- Finger grip for the damping needle of an air spring, on the outside of a table leg. Four per table, 600 a year.
- The needle ends in a 4.95 mm spigot, 11 mm long, beyond a 6 mm shoulder. The outer 9 mm of the spigot has a flat, 2 mm from the axis.
- The grip sits against that shoulder. It must turn with the needle without slipping, through six turns in all, and move in and out with it.
- A lock nut goes onto the needle over the spigot, so the grip is fitted last and has to come off again.
- A valve bracket hangs 20 mm above the needle's axis on some legs, and fingers need room under it.
- Nothing may stick out that scratches a finger.
- Used by hand when the table is set up; dry laboratory air, now and then a wipe with alcohol.

An 18 mm diameter gives fingers something to hold and still leaves 11 mm under the valve bracket. The grip is 16 mm long, with 1 mm chamfers at both ends.

The 5 mm bore is blind and 12 mm deep. The spigot is 11 mm long, so the grip comes to rest on the needle's shoulder and not on the bottom of the bore. The closed end covers the spigot.

A single M3 hole runs in from the side, 6 mm from the inner end, over the middle part of the needle's flat. A set screw there bears on the flat, so the grip can't slip round, and it comes off with one key when the lock nut has to be changed. A 6 mm long screw ends 8 mm from the axis, 1 mm below the surface, where no finger meets it.

It is turned from 6061 bar, knurled between the chamfers, cross-drilled and tapped, then anodised black, which stands up to handling and alcohol.

CAD program (build123d, mm):

```python
"""Needle knob. Its knurl isn't drawn; a set screw bears on the needle's flat."""

from build123d import *

KNOB_D = 18
KNOB_L = 16
KNOB_BORE = 5
KNOB_DEPTH = 12
KNOB_FLAT = 2
KNOB_SCREW_H = 6
UP = (Align.CENTER, Align.CENTER, Align.MIN)
CUT = Mode.SUBTRACT


def seat(origin, z=(0, 0, 1), x=(1, 0, 0)):
    return Plane(origin, x_dir=x, z_dir=z).location


KNOB_SCREW = seat((0, -KNOB_FLAT, KNOB_SCREW_H), (0, -1, 0))


def half_section(points):
    """A turned piece's outline in radius and height; a corner may add fillet or chamfer, and its size."""
    with BuildSketch(Plane.XZ) as section:
        Polygon(*(corner[:2] for corner in points), align=None)
        for r, z, feature, size in (corner for corner in points if len(corner) > 2):
            feature(section.vertices().sort_by_distance((r, z, 0))[0], size)
    return section.sketch


def drill_point(d):
    return 0.3 * d


r, bore = KNOB_D / 2, KNOB_BORE / 2
with BuildPart() as knob:
    revolve(half_section([(bore, 0), (r, 0, chamfer, 1), (r, KNOB_L, chamfer, 1), (0, KNOB_L), (0, KNOB_DEPTH + drill_point(KNOB_BORE)), (bore, KNOB_DEPTH)]), Axis.Z)
    with Locations(KNOB_SCREW * Pos(0, 0, -KNOB_FLAT)):
        Cylinder(1.5, r, align=UP, mode=CUT)

result = knob.part
```
